The right arm of a toy motorcycle's rider, bent at the elbow, reaches from his shoulder to the handlebar. Places are given behind the front axle, above the floor, and outward from the middle plane. At the shoulder the rider's back has a socket 4.0 mm long, 1.8 mm high and 3 mm deep, centred 53.2 behind and 37.7 up, in a face 13.2 out. The grip runs from 12.9 to 20.9 behind; its top is 25.0 up and its outer face 17.5 out. A front tyre, 45 mm across and 11.9 mm to each side, steers 5° beside the hand. Nothing may stand more than 32 mm out. The arm does no work but is handled by children. 40,000 a year.

Only one end can be fixed firmly, since a hand clamped to the grip as well would strain the joint whenever the sizes vary. So the shoulder has a tenon, 4.07 by 1.87 mm and 2.8 mm long, pressed into the socket; being oblong, it also sets the arm's angle. The hand merely leans on the grip: fingers 0.1 mm above it and a palm 0.1 mm outside. A knock on the forearm from above or from outside then goes into the handlebar and spares the tenon. A lift or an outward pull at the hand meets no stop there, and falls on the tenon alone.

The fingers reach in to 15.5 mm from the middle. At full lock the tyre comes out by about 2 mm there, to 14 mm, and still passes.

Fist, forearm, cuff and armour are flat-sided blocks, and the elbow, the widest point, stands 29.3 mm out. I mould the arm in ABS and hollow upper arm and forearm from the hidden inner side to 1.2 mm walls, so they don't sink. The parting steps up under the forearm.

The model, in FreeCAD:

```python
"""Rider arm right.

X runs back from the front axle, Y up from the floor. The left arm is drawn, with Z outward from the middle plane,
and mirrored at the end: the right arm lies on the -Z side.
"""

import math
import FreeCAD as App
import Part
from FreeCAD import Vector

WALL = 1.2
DRAFT, LEAST_DRAFT = math.tan(math.radians(1)), math.tan(math.radians(0.7))
PRESS = 0.07
SEAT = 35.7
SHOULDER = (53.2, 36.3)
SHOULDER_SIDE = 13.2
SHOULDER_FACE = 21.2
ARM_TENON, ARM_TENON_UP = (4.0, 1.8), 2.0
FOREARM_BACK, UPPER_BACK, ELBOW, HALF_WIDTH = 19.9, 17.5, (36.3, 25.1), 29.3
FIST = [(13.7, 24.1, 26), (13.1, 23.1, 25.6), (15.9, 17.8, 25.3), (18.9, 18.3, 25.8), (22.6, 21.5, 26.1), (22.6, 26.2, 26), (16.4, 25.3, 26.5), (14.2, 20.3, 25.7), (17.5, 21.8, 26.6), (13.5, 25, 22), (18.1, 26.2, 23), (11.6, 22.8, 20.2), (13.1, 18.7, 20.2)]
FOREARM = [(21.7, 27, 27.6), (22.3, 23.7, 27.7), (23.2, 20.4, 27.3), (35, 27, 27.6), (35, 20.4, 27.3), (37.5, 23.5, 27), (20.9, 28.4, 22), (31.3, 28.4, 22), (21, 26.3, 26.8), (22.3, 20, 26.4), (19.4, 27.5, 20.5), (20.1, 28.5, 21)]
UPPER_ARM = [(40.9, 33, 22.8), (47.2, 33, 22.8), (50, 34.7, 21), (53.2, 32.7, 22), (51.6, 29.8, 23.3), (48.1, 27.2, 24.3), (37.5, 27.5, 25.3), (38.5, 30.2, 24.4), (41.7, 24, 26), (37.5, 24, 26)]
CUFF = [(20.9, 27.1, 27.3), (22.2, 27.1, 27.9), (21.5, 23.7, 27.4), (22.7, 23.7, 28), (22.2, 19.9, 26.9), (23.6, 20.1, 27.6), (19.2, 27.6, 20.6), (19.9, 28.7, 21.1), (21.3, 28.7, 21.8)]
ARMOUR = [
    [(40.3, 32.3, 24.3), (47.5, 32.3, 23.9), (38.5, 29.9, 25), (38.7, 26.6, 25.2), (47.3, 27.4, 24.2), (40.6, 33.2, 23.2), (47.5, 33.2, 23)],  # plate with a ledge
    [(47.2, 32.2, 23.8), (48.5, 34.6, 22.8), (50, 34.6, 22.6), (50.4, 30, 23.2), (47.2, 29.5, 23.8)],  # its step up to the shoulder
]
PAULDRON = [(46.2, 39, 18.5), (46.8, 38.6, 20), (42.2, 33.5, 20.8), (48.2, 35, 20.8), (42.3, 33.9, 21.3), (51, 38.8, 19), (41.6, 34.6, 18.5), (50.5, 33.5, 20.8)]


def grown(outline, by):
    """A polygon with every side moved outward."""
    corners = [Vector(x, y, 0) for x, y in outline]
    sides = list(zip(corners, corners[1:] + corners[:1]))
    sense = math.copysign(1, sum(a.cross(b).z for a, b in sides))
    out = [(b - a).normalize().cross(Vector(0, 0, sense)) for a, b in sides]
    moved = [p + (a + b) * (by / (1 + a.dot(b))) for p, a, b in zip(corners, out[-1:] + out[:-1], out)]
    return [(p.x, p.y) for p in moved]


def rectangle(x0, x1, y0, y1):
    return [(x0, y0), (x1, y0), (x1, y1), (x0, y1)]


def polygon(points):
    """A closed wire."""
    return Part.makePolygon(points + points[:1])


def pad(outline, root, tip, draft=DRAFT):
    """A prism from level root to level tip, narrowing by its draft."""
    ends = ((outline, root), (grown(outline, -abs(tip - root) * draft), tip))
    return Part.makeLoft([polygon([Vector(x, y, level) for x, y in points]) for points, level in ends], True, True)


def turned(at, profile):
    """A round feature about an axis along Z; the profile is (radius, level)."""
    section = Part.Face(polygon([Vector(at[0] + r, at[1], level) for r, level in profile]))
    return section.revolve(Vector(at[0], at[1], 0), Vector(0, 0, 1), 360)


def boss(at, d, tip, root, draft=DRAFT):
    """A drafted cylinder, d across at level tip and wider at level root."""
    return turned(at, [(0, tip), (d / 2, tip), (d / 2 + abs(root - tip) * draft, root), (0, root)])


def footprint(corners, base):
    """The corners of a faceted block, carried down to its base with draft all round."""
    xs, ys, _ = zip(*corners)
    cx, cy, far = sum(xs) / len(xs), sum(ys) / len(ys), 22 * min(max(xs) - min(xs), max(ys) - min(ys))
    return [(cx + (x - cx) * far / (far - h + base), cy + (y - cy) * far / (far - h + base), base) for x, y, h in corners]


def convex_outline(points, normal):
    """The outer corners of points on one plane, in order about its normal."""
    corner = max(points, key=lambda p: (p - points[0]).Length)
    outline = []
    while corner not in outline:
        outline.append(corner)
        ahead = corner
        for p in points:
            turn = (ahead - corner).cross(p - corner).dot(normal)
            farther = (p - corner).Length > (ahead - corner).Length
            if turn < -1e-7 or (turn < 1e-7 and farther):
                ahead = p
        corner = ahead
    return outline


def convex_hull(points):
    """The flat sides of the convex hull, each as its outward normal and its outline."""
    sides = {}
    for i, a in enumerate(points):
        for j in range(i):
            for k in range(j):
                normal = (points[j] - a).cross(points[k] - a)
                if normal.Length < 1e-6:
                    continue
                normal.normalize()
                heights = [normal.dot(p - a) for p in points]
                if max(heights) > 1e-6:
                    normal, heights = normal * -1, [-h for h in heights]
                if max(heights) > 1e-6:
                    continue  # points on both sides of this plane
                sides[tuple(n for n, h in enumerate(heights) if h > -1e-6)] = normal
    return [(normal, convex_outline([points[n] for n in members], normal)) for members, normal in sides.items()]


def facets(corners, base=0.0, wall=0.0):
    """A faceted block on a flat base; with a wall, the room inside it."""
    sides = convex_hull([Vector(*p) for p in corners + footprint(corners, base)])
    block = Part.Solid(Part.Shell([Part.Face(polygon(outline)) for _, outline in sides]))
    if wall:
        for normal, outline in sides:
            if normal.z > -0.99:
                outside = Part.makeBox(200, 200, 200, Vector(-100, -100, 0))
                outside.Placement = App.Placement(outline[0] - normal * wall, App.Rotation(Vector(0, 0, 1), normal))
                block = block.cut(outside)
    return block


def make_rider_arm_left():
    """Hollow from the inner side; its tenon presses into the rider's back."""
    x, z = SHOULDER[0], SEAT + ARM_TENON_UP
    arm = facets(FIST, FOREARM_BACK)
    for corners, base in ((FOREARM, FOREARM_BACK), (CUFF, FOREARM_BACK), (UPPER_ARM, UPPER_BACK), (PAULDRON, UPPER_BACK)):
        arm = arm.fuse(facets(corners, base)).removeSplitter()
    for corners in ARMOUR:
        arm = arm.fuse(facets(corners, UPPER_BACK)).removeSplitter()
    for solid in (
        pad([(41.7, 34.6), (42.4, 33.8), (50.4, 33.8), (50.8, 38.6), (46.1, 38.7)], UPPER_BACK, SHOULDER_SIDE + 0.2, draft=0.05),  # inner end of the pauldron
        pad(rectangle(17.6, 21, 25.1, 26.2), FOREARM_BACK, 15.5, draft=LEAST_DRAFT),  # fingers and palm lean on the grip, and spare the tenon
        pad(rectangle(19.6, 21, 22.6, 25.6), FOREARM_BACK, 17.6),
    ):
        arm = arm.fuse(solid).removeSplitter()

    room = facets(FOREARM, FOREARM_BACK, WALL).fuse(facets(UPPER_ARM, UPPER_BACK, WALL)).removeSplitter()
    room = room.cut(boss(ELBOW, 5.7, UPPER_BACK, HALF_WIDTH))
    arm = arm.cut(room)
    arm = arm.cut(pad([(14, 20.3), (16, 19.4), (19.5, 21.1), (19.5, 24.5), (14.6, 23.6)], FOREARM_BACK, 24.2))
    arm = arm.cut(pad([(44.2, 35.1), (48.4, 35.1), (48.4, 37.4), (46.7, 37.4)], SHOULDER_SIDE + 0.2, 19)).removeSplitter()

    arm = arm.fuse(turned(SHOULDER, [(0, SHOULDER_SIDE), (3.75, SHOULDER_SIDE), (3.85, UPPER_BACK), (3.7, 19.7), (3.3, 19.9), (3.25, SHOULDER_FACE - 0.3), (3, SHOULDER_FACE), (0, SHOULDER_FACE)])).removeSplitter()
    arm = arm.cut(boss(SHOULDER, 4.8, SHOULDER_SIDE + 1.5, 23)).removeSplitter()
    arm = arm.fuse(turned(ELBOW, [(0, UPPER_BACK), (2.8, UPPER_BACK), (2.6, HALF_WIDTH - 0.6), (2.1, HALF_WIDTH), (0, HALF_WIDTH)])).removeSplitter()
    arm = arm.cut(boss(ELBOW, 2.8, 24.8, UPPER_BACK))
    arm = arm.cut(turned(ELBOW, [(0, 26), (1.2, 26), (1.25, HALF_WIDTH - 0.4), (1.6, HALF_WIDTH), (0, HALF_WIDTH)])).removeSplitter()

    tenon = grown(rectangle(x - ARM_TENON[0] / 2, x + ARM_TENON[0] / 2, z - ARM_TENON[1] / 2, z + ARM_TENON[1] / 2), PRESS / 2)
    arm = arm.fuse(pad(tenon, SHOULDER_SIDE, SHOULDER_SIDE - 2.5, draft=0)).removeSplitter()
    return arm.fuse(pad(tenon, SHOULDER_SIDE - 2.5, SHOULDER_SIDE - 2.8, draft=1)).removeSplitter()


piece = make_rider_arm_left()

result = piece.mirror(Vector(0, 0, 0), Vector(0, 0, 1))
Part.show(result)
```
